A space arm's base must not trade heat freely with the spacecraft it is bolted to. This piece lies between the two and carries their clamping load.

Take the arm's end face as datum, centred on its axis. It is a flat aluminium ring, 141 mm across apart from two side pads, with a 116 mm opening, which must stay open for access. The bracket opposite is a ring 144 mm across. Eight M6 screws on a 130 mm circle, the first at 22.5°, clamp the joint with about 9 kN each. Two 6 mm dowels on 128 mm, at 0 and 180°, align arm and bracket directly. The screws are 20 mm long, with 8 mm in the bracket, and need at least 7 mm of thread in the arm.

Conductance through the piece itself: under 1 W/K. It works in vacuum. We build four a year.

Thickness is limited to 20 - 8 - 7 = 5 mm by the screws. I take 4 mm, which leaves them 8 mm of thread.

Phenolic laminate conducts about 0.3 W/m K. Over the 5,380 mm² left between the holes that gives 0.3 × 0.00538 / 0.004 = 0.4 W/K. Aluminium would give over 200. The steel screws and dowels bridge the gap and will carry more heat than the ring does.

The ring reaches from the arm's opening to the bracket's rim, 144 mm outside and 116 mm inside, to spread the clamping load. On the arm's smaller face that is 72 kN / 4,700 mm² = 15 MPa, low for laminate.

It is milled from sheet, drilled and faced, because its two faces set how square the arm stands. Screw holes are 6.6 mm. Dowel holes are 6.2 mm, so the dowels locate the metal parts and not this one. The laminate is baked before use to limit outgassing.

CAD program (CadQuery, mm):

```python
"""Thermal spacer."""

import math
import cadquery as cq

CLEAR = {2.5: 2.9, 3: 3.4, 4: 4.5, 5: 5.5, 6: 6.6, 8: 9}


def polar(r, angle):
    return (r * math.cos(math.radians(angle)), r * math.sin(math.radians(angle)))


def circle_of(count, pcd, start=0):
    return [polar(pcd / 2, start + 360 * k / count) for k in range(count)]


CAN_OPENING = 116
BASE_D, BASE_BOLTS, BASE_DOWELS, BASE_DOWEL = 144, circle_of(8, 130, 22.5), circle_of(2, 128), 6
SPACER_T = 4

spacer = (
    cq.Workplane("XY")
    .circle(BASE_D / 2)
    .circle(CAN_OPENING / 2)
    .extrude(SPACER_T)
    .faces(">Z")
    .workplane(origin=(0, 0, SPACER_T))
    .pushPoints(BASE_BOLTS)
    .hole(CLEAR[6])
    .faces(">Z")
    .workplane(origin=(0, 0, SPACER_T))
    .pushPoints(BASE_DOWELS)
    .hole(BASE_DOWEL + 0.2)
)

result = spacer
```
